Two motor cables, each 6.4 across, have to climb from an air shower's suction room to its service room. Between the two lies the clean plenum, which holds filtered air at about 500 Pa. Give them a closed way through it.

Heights are from the building floor.

- Lower deck: 1.0 sheet, underside at 515. Upper deck: 1.0 sheet, underside at 1565. Both are stainless steel 304. Both have a 28.2 hole on the same upright axis.
- The decks are already fixed when your part goes in, from above.
- A rubber bush protects the cables at each end. Its body is 26.4 across and 14 long, and wants to be squeezed by 0.8; its flange is 30 across.

No air may leak from the plenum along your part, and its outside must stand isopropanol. It carries nothing but the cables. 240 a year.

The way through the plenum has to be tight over its whole length, so I use one piece of round tube with no seam to seal on site. It is 304, sawn to length, welded to both decks and then passivated.

It goes in from above through both holes, so it must be straight, with nothing standing out. An outside diameter of 28 leaves 0.2 in the 28.2 holes, a gap that a weld closes easily.

The wall is 1.2. That makes the bore 25.6, which squeezes the 26.4 bushes by the 0.8 they want, and it is close enough to the decks' 1.0 to weld to them without burning through. Two 6.4 cables pass with plenty of room.

The tube is 1074 long and runs from 503 to 1577. It stands 12 below the lower deck and 11 above the upper one, which leaves room for a weld all round.

CAD program (build123d, mm):

```python
"""Conduit. Takes the motor cables through the clean plenum.

z = 0 is the tube's lower end, 503 above the building floor; the seams and decks below are given from that floor.
"""

from build123d import *

SKIN = 1.2
LANDING = 80
LOW_SEAM = 555  # between two wall panels, 40 above the lower deck's underside
HIGH_SEAM = 1605
FAN_DECK_Z, TOP_DECK_Z = LOW_SEAM - LANDING / 2, HIGH_SEAM - LANDING / 2
CONDUIT_D = 28
CONDUIT_OUT = 12
CONDUIT_L = TOP_DECK_Z - FAN_DECK_Z + 2 * CONDUIT_OUT

with BuildPart() as piece:
    with BuildSketch():
        Circle(CONDUIT_D / 2)
        Circle(CONDUIT_D / 2 - SKIN, mode=Mode.SUBTRACT)
    extrude(amount=CONDUIT_L)

result = piece.part
```
